- Half of a two-part clamp that holds a drone's arm tube between two frame plates. One shape must serve above and below the tube.
- Tube: 35 mm outside, 1.5 mm aluminium wall. Its axis is the datum.
- Plate: inner face 22 mm from the axis. It has a 4.5 mm hole on the tube's line and a 3.2 mm hole 8 mm to each side.
- Two M4 bolts, 23 mm either side of the axis, pass through both plates and both halves, at 1.5 N m.
- Each half must stay on its plate while the frame is open. At one clamp per arm, an M4 screw through the plate must also reach a hole in the tube.
- Load: up to 1.8 kN, square to the plates.
- A wall leaves 7 mm from the clamp's middle along the tube.
- 32,000 a year.

At 32,000 a year a small block with a round seat belongs in a die. I cast it in A380, parted on its back, and tap one hole afterwards.

The half is 11 mm along the tube and 57 mm across. It is 21.6 mm high, so two halves leave a 0.8 mm split and the bolts squeeze the tube, not each other. At 1.5 N m each M4 gives about 1.5/(0.2 x 0.004) = 1.9 kN. The pair's 3.8 kN exceeds the 1.8 kN load, so the clamp doesn't part.

Two 3 mm pips, 1.8 mm high, fit the plate's holes and stop the half from turning on its screw. The M4 thread runs right through the 4.5 mm above the seat, so a longer screw can reach the tube.

The bolt holes are cored, 4.5 mm at the split and wider toward the back for draft. Two pockets, 8 mm deep, hollow the thick corners beside the seat.

The model, in FreeCAD:

```python
"""Root clamp."""

import math
import FreeCAD as App
import Part
from FreeCAD import Vector

SIDES = (-1, 1)
DIE_DRAFT = 1.5  # on die castings
CLEAR = {3: 3.4, 4: 4.5, 5: 5.5}  # clearance holes, ISO 273 medium
FRAME_HALF = 22  # from the arm axes to each plate
CLAMP_T, CLAMP_BOLT_Y, CLAMP_SPLIT = 11, 23, 0.8  # the bolts are drawn up to 1.5 N m, and the split stays open
CLAMP_POCKET = (15, 5, 8)  # cored from the back: place, diameter, depth
PIP_Y, PIP_D, PIP_H = 8, 3, 1.8  # two pips and a screw fix each half to its plate
TUBE_D = 35
UP, DOWN = Vector(0, 0, 1), Vector(0, 0, -1)


def slope(degrees):
    return math.tan(math.radians(degrees))


def rounded_rectangle(length, width, radius, z):
    """A wire centred on the z axis, length along x and width along y."""
    x, y = length / 2, width / 2
    cx, cy = x - radius, y - radius
    return Part.Wire([
        Part.makeLine(Vector(-cx, -y, z), Vector(cx, -y, z)),
        Part.makeCircle(radius, Vector(cx, -cy, z), UP, 270, 360),
        Part.makeLine(Vector(x, -cy, z), Vector(x, cy, z)),
        Part.makeCircle(radius, Vector(cx, cy, z), UP, 0, 90),
        Part.makeLine(Vector(cx, y, z), Vector(-cx, y, z)),
        Part.makeCircle(radius, Vector(-cx, cy, z), UP, 90, 180),
        Part.makeLine(Vector(-x, cy, z), Vector(-x, -cy, z)),
        Part.makeCircle(radius, Vector(-cx, -cy, z), UP, 180, 270),
    ])


def post(at, way, d, length, draft=0):
    """A round feature, d across at its foot, narrowing by the draft."""
    if draft:
        return Part.makeCone(d / 2, d / 2 - length * slope(draft), length, at, way)
    return Part.makeCylinder(d / 2, length, at, way)


def root_clamp_casting():
    """Half of a split clamp; the tube runs along x, and the back lies against a plate."""
    height = FRAME_HALF - CLAMP_SPLIT / 2
    width = 2 * CLAMP_BOLT_Y + CLAMP_T
    inset = height * slope(DIE_DRAFT)
    back = rounded_rectangle(CLAMP_T, width, 3.5, FRAME_HALF)
    front = rounded_rectangle(CLAMP_T - 2 * inset, width - 2 * inset, 3.5 - inset, FRAME_HALF - height)
    body = Part.makeLoft([back, front], True, True)

    pips, cores = [], []
    for side in SIDES:
        cores.append(post(Vector(0, side * CLAMP_BOLT_Y, FRAME_HALF), DOWN, CLEAR[4] + 2 * inset, height, DIE_DRAFT))
        cores.append(post(Vector(0, side * CLAMP_POCKET[0], FRAME_HALF), DOWN, *CLAMP_POCKET[1:], 2 * DIE_DRAFT))
        pips.append(post(Vector(0, side * PIP_Y, FRAME_HALF), UP, PIP_D, PIP_H, 2 * DIE_DRAFT))
    cores.append(Part.makeCylinder(TUBE_D / 2, 2 * CLAMP_T, Vector(-CLAMP_T, 0, 0), Vector(1, 0, 0)))
    return body.multiFuse(pips).removeSplitter().cut(cores)


CLAMP_THREAD = post(Vector(0, 0, FRAME_HALF), DOWN, 4, FRAME_HALF - TUBE_D / 2 + 0.5)

result = root_clamp_casting().cut(CLAMP_THREAD)
Part.show(result)
```
